Please design the side wall of an arc chute for a 160 A, 35 kA breaker. Two of them hold a stack of eight steel plates, one chute in each of three poles, so we need 1.2 million a year.

Heights are from the cheek's foot, which stands on the live line strap. The plates are 1.2 mm thick and 24.7 mm long. The first is centred at 4.6 mm and the rest follow every 3.1 mm. Each has two tabs per side, 2.7 mm wide, whose ends are staked over outside the cheek and stand 0.5 mm proud. All plates are alike but may be turned over, and you may choose where along the edge the tabs sit.

The chamber is 26 mm long, and the cover closes it 32.2 mm above the foot. From the plates' edges to the chamber wall there is 2.1 mm. The arc burns right beside the cheek, which must never connect one plate to the next.

The cheek has to hold eight live plates apart while an arc burns beside it. Vulcanised fibre insulates, and the gas it gives off in the arc helps to cool it. It punches cleanly in a hardened punch and die, which 1.2 million flat pieces a year pay for; a steel-rule die would wear too soon and place the small holes too loosely for their tabs.

At 25.2 x 32 mm the cheek nearly fills the chamber, so the cover traps it without a fastener. It is 1.5 mm thick; with the 0.5 mm tab ends it takes 2.0 of the 2.1 mm.

Round 3 mm holes accept the 2.7 x 1.2 mm tabs, whose diagonal is 2.95 mm. Set one above another at 3.1 mm pitch, they would leave 0.1 mm between them. I therefore put them 4.6 and 15.3 mm from one end at one level, and 9.9 and 20.6 mm at the next. That leaves at least 3.1 mm of fibre everywhere. The two patterns mirror each other about the middle, so the same cheek, turned round, serves the other side.

The model, in OpenSCAD:

```openscad
// Chute cheek.

$fn = 96;

ARC_TOP = 56;
FIXED_Z = 24;
PLATES = 8;
PLATE_Z = 4.6;
PLATE_PITCH = 3.1;
CHUTE_L = 25.2;
CHEEK_T = 1.5;
CHEEK_R = 0.5;
TABS = [4.6, 9.9, 15.3, 20.6];
TAB_HOLE = 3;
PLATE_LEVELS = [for (k = [0 : PLATES - 1]) PLATE_Z + k * PLATE_PITCH];

CHEEK_HOLES = [
    for (k = [0 : PLATES - 1], i = [k % 2 : 2 : len(TABS) - 1])
        [TABS[i] - CHUTE_L / 2, PLATE_LEVELS[k]]
];

module cheek_outline() {
    offset(r = CHEEK_R) offset(delta = -CHEEK_R)
        translate([-CHUTE_L / 2, 0])
            square([CHUTE_L, ARC_TOP - FIXED_Z]);
}

// An outline with rounded corners and holes, CHEEK_T thick about the plane.
linear_extrude(height = CHEEK_T, center = true)
    difference() {
        cheek_outline();
        for (centre = CHEEK_HOLES)
            translate(centre) circle(d = TAB_HOLE);
    }
```
